Where a robot's elbow turns, a 0.5 mm gap between two aluminium and steel links has to keep out dust and splashes. A ring that stands with the housing and rubs on the turning link closes it. Measure from the turning face, z = 0.

- Turning face: flat from Ø78 to Ø116, but for a groove under 1 mm wide at Ø108, where two pieces meet; up to 180°/s, either way
- Housing: aluminium, mouth Ø115, front edge at z = 0.5
- Fixed steel plate behind: face at z = 2.5, bore Ø92
- A foam ring, Ø109 inside and 1.5 mm thick when free, pushes from behind; it should be squeezed to 1.0 mm and must not creep inward
- Runs without added grease
- 500 a year

The ring rubs dry at about π × 0.057 = 0.18 m/s under light foam pressure, which suits acetal. I turn and part it from tube.

Its outside is Ø114.2, so it slides freely in the Ø115 mouth even when the joint is warm. Acetal grows by about 0.00009 per K more than the aluminium housing, so a play of only 0.2 mm would be gone after 0.2 / (115 × 0.00009) = 19 K, near 40 °C, which a working joint reaches. The ring would then jam, and the foam could no longer press it on the link. The 0.8 mm of play lasts for 77 K. The outer flange is 1.5 mm thick, which leaves 2.5 − 1.5 = 1.0 mm for the foam. Inside the foam, a step of Ø109 rises to 2.25 mm. It holds the foam in place. It also stops the ring after 0.25 mm if something pushes it in, before the foam is crushed.

The bore is Ø100, so the ring has a broad flat face on the turning link. That face stays plain and sharp at its edges, with no chamfer for dirt to wedge into.

CAD program (build123d, mm):

```python
"""Medium slide ring."""

import functools
import math
from collections import namedtuple
from build123d import *

Bolts = namedtuple("Bolts", "m length count circle first apart", defaults=(0, 0, 0))  # thread, screw length, number, pitch circle, angles
Ring = namedtuple("Ring", "bore d width")
Round = namedtuple("Round", "r")  # a rounded corner of a turned section
Disc = namedtuple("Disc", "d hole flat clip notch")  # a drive board; the flat faces the port and carries a cable clip, the notches pass the leads
B6802, B6803, B6804, B6805, B6806 = Ring(15, 24, 5), Ring(17, 26, 5), Ring(20, 32, 7), Ring(25, 37, 7), Ring(30, 42, 7)
B6702, B6704, B6705 = Ring(15, 21, 4), Ring(20, 27, 4), Ring(25, 32, 4)
EDGE = 0.3
PLATE_NIP = 0.15
STOCK = 1.5
SEAM_SLOPE = 26  # of the plane on which cap and housing meet
BAND_SEAT, SEAM_GAP, SHOULDER_W = 2, 0.5, 7
CAP_LAP = 2.5
GASKET_W = 3.2
SLIDE_SEAT = 2
SLIDE_PLAY = 0.25
SLIDE_ROOM = 0.8  # on the diameter, in the housing's mouth: acetal grows more than aluminium
SLIDE_T = 1.5
SLIDE_FOAM_T, SLIDE_FOAM_GRIP = 1.5, 0.4  # squeezed by a third behind the slide ring, and tight in the housing's mouth
CUP_PILOT = 1
FLANGE_T = 3
FLANGE_PILOT = 1.5
CARRIER_BACK = 5
BEARING_LIP = 1.5
SPRING_ROOM = 1.5
CODE_SEAT = 10
CODE_T = 1.5
READER_GAP = 0.5
SENSOR_T = 1
READER_Z = CODE_SEAT + CODE_T + READER_GAP + SENSOR_T
READER_FOOT_H = 4.5
READER_SHIM = Ring(4, 8, 0.5)  # DIN 988; stacked to 0.15 ... 0.85 in steps of 0.05 from the code rings' measured height, it sets the air gap
PILLAR_D = 6
PILLAR_ROOM = 1.5
BOARD_Z, BOARD_T = 18, 1.6
AIR_GAP = 0.5
COIL_GAP = 1
JOINT_TABLE = {
    "name": ("Large", "Medium", "Small"),
    "gear": (32, 25, 17),
    "ratio": (120, 100, 100),
    "d": (152, 120, 86),
    "front": (84, 67, 64),
    "port": (86, 67, 53),
    "band": (11, 12, 10),
    "seam": (46, 49, 35),
    "top": (95, 88, 75),
    "bevel": (28, 23, 0),  # depth of the crescent on the cap's far side
    "blend": ((6, 15), (5, 13), (6, 12)),  # width of the blend round the port: in the crotch, on the flank
    "posts": (Bolts(3, 8, 3, 94, 60), Bolts(3, 8, 3, 94, 60), Bolts(3, 8, 3, 54, 60)),
    "wall": (5, 4.5, 4),
    "rim": (138, 108, 75),  # pilot of a seam
    "band_grip": (0.8, 0.7, 0.6),  # a side: the free band's bore lies so far under its neck
    "band_wall": (2.8, 2.7, 2.6),
    "seam_bolts": (Bolts(4, 12, 24, 0, 7.5), Bolts(4, 12, 20, 0, 9), Bolts(3, 8, 12, 0, 7.5)),
    "seam_z": (5.1, 5.5, 4.4),
    "window": ((16, 34), (16, 26), (14, 16)),  # wire way in the port's floor: width, run toward the cap
    "mouth": (144, 115, 80),
    "plate_t": (7, 5.5, 5),
    "plate_bolts": (Bolts(4, 12, 12, 130, 15), Bolts(3, 10, 16, 107), Bolts(2.5, 8, 8, 72, 22.5)),
    "roller": (Ring(80, 120, 16), Ring(70, 100, 13), Ring(50, 66, 8)),
    "inner_lip": (88, 78, 53.5),  # shoulders that clear the bearing's seals
    "outer_lip": (111, 92, 61),
    "hub_lip": (3, 3, 2),
    "hub_pilot": (3, 5, 3),
    "cup_sink": (0, 10, 0),  # the cup stands so deep in the hub
    "hub_bolts": (Bolts(6, 20, 12, 66, 15), Bolts(5, 16, 12, 56, 15), Bolts(4, 12, 6, 40, 30)),
    "cup": (Ring(26, 82, 28), Ring(20, 63, 24), Ring(12, 43, 20)),  # bore, outside, length to the rigid ring
    "cup_boss": (52, 40, 27),
    "cup_bolts": (Bolts(8, 20, 8, 40), Bolts(6, 16, 8, 30), Bolts(4, 12, 8, 20)),
    "block_t": (5, 4, 3),
    "ring_d": (110, 85, 60),
    "ring_t": (14, 10, 6.5),
    "ring_bolts": (Bolts(5, 22, 16, 100), Bolts(4, 16, 16, 75), Bolts(3, 12, 16, 54)),
    "cam_t": (8, 7, 5),
    "cam_bolts": (Bolts(4, 12, 4, 41, 45), Bolts(3, 10, 4, 34, 45), Bolts(2.5, 8, 4, 26, 45)),
    "web": (Ring(88, 0, 9), Ring(67, 0, 7), Ring(47, 0, 6.5)),
    "collar": (Ring(30, 50, 4), Ring(25, 41, 3), Ring(20, 32, 3)),  # of the motor shaft: cam pilot, outside, width
    "seal": (Ring(32, 42, 4), Ring(28, 35, 4), Ring(19, 27, 4)),
    "inner_seal": (Ring(20, 26, 4), Ring(16, 22, 3), Ring(11, 17, 4)),  # in the motor shaft, on the cable tube
    "front_bearing": (B6806, B6805, B6803),
    "rear_bearing": (B6805, B6804, B6802),
    "code_bearing": (B6705, B6704, B6702),
    "spring_t": (0.55, 0.45, 0.3),  # preloads of 80, 75 and 60 N
    "circlip": (Ring(29.2, 33.8, 1.5), Ring(24.2, 27.7, 1.2), Ring(16.4, 19.9, 1.2)),  # type SW, without lugs
    "bore_circlip": (Ring(38.6, 43.2, 1.5), Ring(33.4, 38, 1.5), Ring(23.3, 26.8, 1.2)),  # type SB; takes the cam's thrust while a load is lowered
    "rotor_seat": (28, 23, 16.5),
    "stator": (Ring(80, 115, 23), Ring(60, 85, 20), Ring(36, 60, 14)),  # the arm joints' rated torque asks under 16 kPa of the air gap, as they run shut and uncooled
    "slots": (24, 24, 18),
    "poles": (20, 20, 16),
    "end_turn": (5, 4.5, 4.5),
    "coil_sink": (FLANGE_PILOT, FLANGE_PILOT, 0),  # depth of the front flange's groove for the end turns
    "back_gap": (COIL_GAP, COIL_GAP, 1.5),  # from the end turns to the carrier's back
    "rotor_lap": (3, 4, 0),  # the rotor's rim stands so far before its hub, round the front bearing
    "motor_d": (139, 107, 76),
    "motor_bolts": (Bolts(4, 16, 6, 130, 30), Bolts(3, 12, 6, 100, 30), Bolts(2.5, 12, 6, 70.5, 30)),
    "lead_slot": ((50, 8, 16), (37, 6, 14), (26.2, 4, 9)),  # for the motor leads: radius, width, length
    "brake": (Ring(32, 84, 18), Ring(26, 66, 16), Ring(20, 47, 14)),
    "brake_bolts": (Bolts(4, 16, 3, 74), Bolts(3, 16, 3, 58), Bolts(2.5, 16, 3, 41.6)),
    "tube": (20, 16, 11),
    "tube_bore": (17, 14, 9),
    "board": (Disc(104, 13, 44, 5.2, 6), Disc(104, 13, 44, 5.2, 6), Disc(74, 12, 29, 5.2, 4)),
    "cap_spacer": (8, 8, 12),
    # Ratings
    "roller_name": ("RB8016", "RB7013", "RA5008"),
    "motor_nm": (3.4, 1.6, 0.5),
    "motor_watts": (960, 450, 150),
    "motor_amps": (18, 9, 3.5),
    "brake_nm": (3.8, 2, 0.5),
    "brake_watts": (12, 10, 6),
    "rated": (330, 130, 39),  # the motor's torque through a gear of 78 to 82% efficiency
    "peak": (459, 204, 70),  # the gear's limit for starting and stopping
    "speed": (150, 180, 180),
    "roller_grams": (700, 350, 80),
    "gear_grams": ((480, 130, 280), (220, 65, 135), (75, 25, 50)),  # rigid ring, flexspline, wave generator
    "motor_grams": ((1080, 410), (480, 240), (200, 70)),
    "brake_grams": ((560, 60), (310, 35), (125, 15)),
}


class Size(namedtuple("Column", JOINT_TABLE)):
    """One column of the table, and the stations that follow from it, from the output to the cap."""

    def __init__(self, *column):
        self.reach = self.front + self.band
        self.port_d = self.d - 2
        self.neck_d = self.d - 2 * BAND_SEAT
        self.neck_l = self.band - SEAM_GAP
        self.throat = self.rim - 2 * SHOULDER_W
        self.dowel_r = (self.rim - SHOULDER_W) / 2
        self.seam_thread = self.seam_bolts.length - (self.neck_d - self.rim) / 2 + 1.5
        self.hub_t = self.hub_pilot + self.roller.width + self.hub_lip
        self.hub_deck = self.hub_t - self.cup_sink
        self.plate_sink = self.plate_bolts.m + 0.3
        self.slide_foam = Ring(self.mouth + SLIDE_FOAM_GRIP - 2 * GASKET_W, self.mouth + SLIDE_FOAM_GRIP, SLIDE_FOAM_T)
        self.flats = self.rear_bearing.bore - 1
        self.output_code = Ring(self.tube + 6, self.tube + 14, CODE_T)
        self.motor_code = Ring(self.tube + 18, self.tube + 26, CODE_T)
        self.code_hub = self.code_bearing.d + 4
        self.pillar_r = (self.brake.d + PILLAR_D) / 2 + PILLAR_ROOM
        self.pillar_h = self.brake.width + READER_Z - READER_FOOT_H - READER_SHIM.width
        self.z_plate = SLIDE_SEAT - self.front
        self.z_roller = self.z_plate + self.plate_t
        self.z_shoulder = self.z_roller + PLATE_NIP
        self.z_gear_room = self.z_roller + self.roller.width + 4
        self.z_hub = self.z_roller - self.hub_pilot
        self.z_cup = self.z_hub + self.hub_deck - CUP_PILOT
        self.z_ring = self.z_cup + self.cup.width
        self.z_web = self.z_ring + self.ring_t
        self.z_motor = self.z_web + self.web.width
        self.z_window = max(0, self.z_motor + STOCK + self.window[0] / 2 + 0.5)  # keeps the wire way behind the web
        self.z_seal = self.z_web + self.collar.width + 1
        self.z_front_bearing = self.z_seal + self.seal.width + 1
        self.z_circlip = self.z_front_bearing + self.front_bearing.width
        self.z_carrier = self.z_motor + FLANGE_T
        self.z_stack = self.z_carrier + FLANGE_PILOT - self.coil_sink + COIL_GAP + self.end_turn
        self.z_rotor_hub = self.z_stack + self.rotor_lap
        self.z_nose = self.z_rotor_hub - AIR_GAP
        self.z_brake = self.z_stack + self.stator.width + self.end_turn + self.back_gap + CARRIER_BACK
        self.z_spring = self.z_brake - BEARING_LIP - SPRING_ROOM
        self.z_rear_bearing = self.z_spring - self.rear_bearing.width
        self.z_code = self.z_brake + self.brake.width
        self.z_board = self.z_code + BOARD_Z
        self.z_boss = self.z_board + BOARD_T + self.cap_spacer
        self.seam_plane = Plane(Pos(0, 0, self.seam) * Rot(0, -SEAM_SLOPE, 0))
        self.rim_plane = Plane(Pos(0, 0, CAP_LAP) * self.seam_plane.location)
        self.port_plane = Plane(Pos(self.port, 0, 0) * Rot(0, 90, 0))


LARGE, MEDIUM, SMALL = SIZES = [Size(*column) for column in zip(*JOINT_TABLE.values())]


def corners(section):
    """(radius, z) of a half section given as (diameter, z), (diameter, z, chamfer) or (diameter, z, Round); the last stay sharp here."""
    points, out = [(row[0] / 2, row[1]) for row in section], []
    for k, (row, here) in enumerate(zip(section, points)):
        if len(row) == 2 or isinstance(row[2], Round):
            out.append(here)
            continue
        for other in (points[k - 1], points[(k + 1) % len(points)]):
            share = row[2] / math.dist(here, other)
            out.append(tuple(a + (b - a) * share for a, b in zip(here, other)))
    return out


def half_section(section, plane=Plane.XY):
    """The sketch that is revolved about the plane's z."""
    with BuildSketch(Plane(plane.origin, plane.x_dir, -plane.y_dir)) as sketch:
        with BuildLine():
            Polyline(corners(section), close=True)
        make_face()
        for d, z, corner in (row for row in section if isinstance(row[-1], Round)):
            fillet(sketch.vertices().sort_by_distance((d / 2, z))[0], corner.r)
    return sketch.sketch


def slide_ring_section(s):
    """A face seal: it stands with the housing, and the foam in its rebate presses it on the turning neck."""
    bore, d, width = s.rim - 8, s.mouth - SLIDE_ROOM, SLIDE_SEAT + SEAM_GAP - SLIDE_PLAY
    return [(bore, 0), (d, 0), (d, SLIDE_T, EDGE), (s.slide_foam.bore, SLIDE_T), (s.slide_foam.bore, width, EDGE), (bore, width, EDGE)]


def make_slide_ring(s):
    with BuildPart() as part:
        revolve(half_section(slide_ring_section(s)))
    return part.part


make_medium_slide_ring = functools.partial(make_slide_ring, MEDIUM)

result = make_medium_slide_ring()
```
